A servo motor's rotor core is a stack of 112 equal sheets, 56 mm long in all. It carries the magnets' flux and passes their torque to the shaft.

- Shaft: 27.95 diameter, with one groove 4 wide and 1.7 deep.
- Magnets: two rows of ten, glued on at radius 29. Each spans 32° and is 2.2 thick at its edges.
- The rows must stand 3° apart round the axis, and the sheets must set the magnets' pitch without a jig.
- Only one shape of sheet is allowed.
- Peak torque 21.5 N m; top speed 3,000 rpm.
- The stator's slots make the field ripple, so eddy currents must be kept down.
- Low inertia is welcome.

That comes to 2,240,000 sheets a year.

More than two million flat pieces a year means stamping. The sheet is 0.5 mm M400-50A, phosphated so that each is insulated from the next.

Ten ribs, 0.5 mm high, stand between the magnets. The gap there is 4° at 29 mm radius, or 2.0 mm, and a rib of 1.8 mm leaves 0.1 mm on each side.

The rib nearest the tab is 1.5° off the tab's centreline. Half of the stack is turned over, which moves it 1.5° to the other side and gives the 3° between rows from one die.

The tab is 3.9 mm wide and 1.5 mm high. At peak torque all tabs together take 21.5 N m / 13.4 mm = 1,600 N, or 14.3 N each. Between the tab's rounded tip and the groove's edge 1.03 mm of flank bears, so that is about 28 MPa even without help from the bond.

Five 8 mm holes take about 0.1 kg out of the stack and leave 4 mm of steel outside them.

The part in CadQuery (millimetres):

```python
"""Large rotor lamination."""

import cadquery as cq

POLES = 10
ROW_SKEW = 3  # half a cogging period
SHEET = 0.5

# Rotor
core_d, core_seat = 58, 28
tab = (4, 1.5)
rib = (1.8, 0.5)
core_holes = (5, 8, 42)


def rotor_bore():
    key = (
        cq.Workplane("XY", origin=(0, core_seat / 2 - tab[1], 0))
        .box(tab[0] - 0.1, 4, SHEET, centered=(True, False, False))
        .edges("|Z")
        .fillet(0.3)
    )
    return cq.Workplane("XY").circle(core_seat / 2).extrude(SHEET).cut(key)


width, high = rib
ribs = (
    cq.Workplane("XY")
    .polarArray(core_d / 2, 180 / POLES - ROW_SKEW / 2, 360, POLES)
    .rect(2 * high, width)
    .extrude(SHEET)
    .edges("|Z")
    .fillet(0.2)
)

count, d, circle = core_holes
result = (
    cq.Workplane("XY")
    .circle(core_d / 2)
    .extrude(SHEET)
    .union(ribs)
    .cut(rotor_bore())
    .polarArray(circle / 2, 90, 360, count)
    .circle(d / 2)
    .cutBlind(SHEET)
)
```
